The outer wings of a drone slide on along a tube and must be locked in the field. This block sits in the centre section and receives the wing's metal tongue; there is one each side, 120 a year.

The datum is the tongue's M4 tapped hole, 13 mm inboard of the joint face. Sizes are in mm.

- Tongue: 14 wide and 4 thick, centred on the chord plane, its rounded end reaching 7 past the hole.
- Rib: 3 thick, between 10 and 13 outboard of the datum, with an opening 18.7 x 8.7 centred on the tongue.
- Skins: the back one is 20.6 from the chord plane, with a 10 hole over the datum; the belly one is at 17.5.
- The wing's rib must close flat on the centre section's rib before the lock tightens. Allow 0.6 of error each way.
- Pull along the span: 40 N.
- It is locked from the back with one hex key, and nothing may drop into the wing.

The rib faces must meet first, so the lock may not fix the wing's position along the span. The M4 screw stands in a round hole of 5.7, and the tongue's slot is 1.2 wider and 1.2 higher than the tongue. Tightening draws the tongue up against a shim on the roof of the slot, and clamps it wherever it has come to rest along the span. The roof is 2.6 above the chord plane, with 5.4 of material between it and the screw's seat.

The hole is round because the tongue can lie 0.6 off along the chord as well as along the span. A hole lengthened along the span alone, and 4.5 wide, would give an M4 only 0.25 along the chord, and the screw could miss its thread by 0.35. At 5.7 it has 0.85 all round, enough for 0.6 in both directions at once. The well is 8.4 wide, which gives the screw's 7 head 0.7 each way.

The wider hole leaves the head, whose bearing face is 6.5 across, only 8 mm² to bear on. With the screw 0.6 off, one side of the head even hangs over the hole, and it would tip and dig into the PA12. So a steel plate 1 thick, 8.1 x 9.3 with round ends and a 5.7 hole, is glued to the seat in the well, and spreads the load over 36 mm². The screw is tightened to 0.2 N m, by fingertips on the key. That is some 250 N, or 7 MPa under the plate, where PA12 bears about 45; with a friction of 0.2 under the head and at the shim it holds 100 N against the pull of 40.

The roof leaves 0.6 over a tongue that is centred on the chord plane. A roof at 2 would be level with the tongue's face, and a tongue that sits high would hold the ribs apart. At fitting, an aluminium shim with a 5.7 hole is glued to the roof and fills the gap that the wing's tongue leaves, which is between 0 and 1.2. It is the thickest with which the ribs still close, and its edge at the mouth is bevelled so that the tongue doesn't catch on it.

A pilot of 18.4 x 8.4 sets the block in the rib, and a 38 x 20 flange, 1.6 thick, gives it a broad glue face. The mouth of the slot is widened by 0.5 all round to lead the tongue in.

A tower round the screw rises to 18.5, just under the skin's hole, so a dropped screw or the key cannot stray into the wing.

The slot, the hole across it and the tower print in one piece in PA12 powder.

The part in build123d (millimetres):

```python
"""Lock block. In the centre section, on a pilot in the joint rib. The lock screw stands in a wide hole, and draws the wing's tongue against a shim on the roof of the slot."""

import math
from build123d import *

BOND = 0.15
PLAY = 2 * BOND  # of a laser-cut slot or a printed socket
PLY = 3
M4_CLEAR = 4.5
BREAK = 0.5
LOCK_IN = 13
LOCK_SEAT = 8
LOCK_FLOAT = 0.6
TONGUE, LOCK_PILOT, LOCK_FLANGE = (44, 14, 4), (18.4, 8.4), (38, 20)


def square_bar(plane, size, start, end, radius=0):
    with BuildPart() as bar:
        with BuildSketch(plane.offset(start)):
            RectangleRounded(*size, radius) if radius else Rectangle(*size)
        extrude(amount=end - start)
    return bar.part


def grown(size, by):
    return size[0] + 2 * by, size[1] + 2 * by


face, (_, wide, thick), mouth = LOCK_IN - PLY, TONGUE, LOCK_IN - PLAY
slot, size = Plane.YZ, grown((wide, thick), LOCK_FLOAT)  # a shim on the roof fills the gap over the tongue
with BuildPart() as part:
    with BuildSketch(Plane.XY.offset(-thick - 1)):
        RectangleRounded(2 * face, wide + 5, 2)
    extrude(amount=LOCK_SEAT + thick + 1)
    add([square_bar(Plane.YZ, LOCK_FLANGE, face - 1.6, face, 4), square_bar(Plane.YZ, LOCK_PILOT, face, mouth)])
    with BuildSketch(Plane.XY.offset(LOCK_SEAT - 1)):
        SlotCenterToCenter(2 * LOCK_FLOAT, 10.6)
    extrude(amount=19.5 - LOCK_SEAT)
    add(square_bar(slot, size, -face, mouth), mode=Mode.SUBTRACT)
    with BuildSketch(slot.offset(mouth)):
        Rectangle(*grown(size, BREAK))
    extrude(amount=-1.5, taper=math.degrees(math.atan(BREAK / 1.5)), mode=Mode.SUBTRACT)
    with BuildSketch(Plane.XY.offset(LOCK_SEAT)):
        Circle(M4_CLEAR / 2 + LOCK_FLOAT)  # the screw follows the tongue along span and chord
    extrude(amount=-20, mode=Mode.SUBTRACT)
    with BuildSketch(Plane.XY.offset(LOCK_SEAT)):
        SlotCenterToCenter(2 * LOCK_FLOAT, 8.4)  # well for the screw's head
    extrude(amount=12, mode=Mode.SUBTRACT)

result = part.part
```
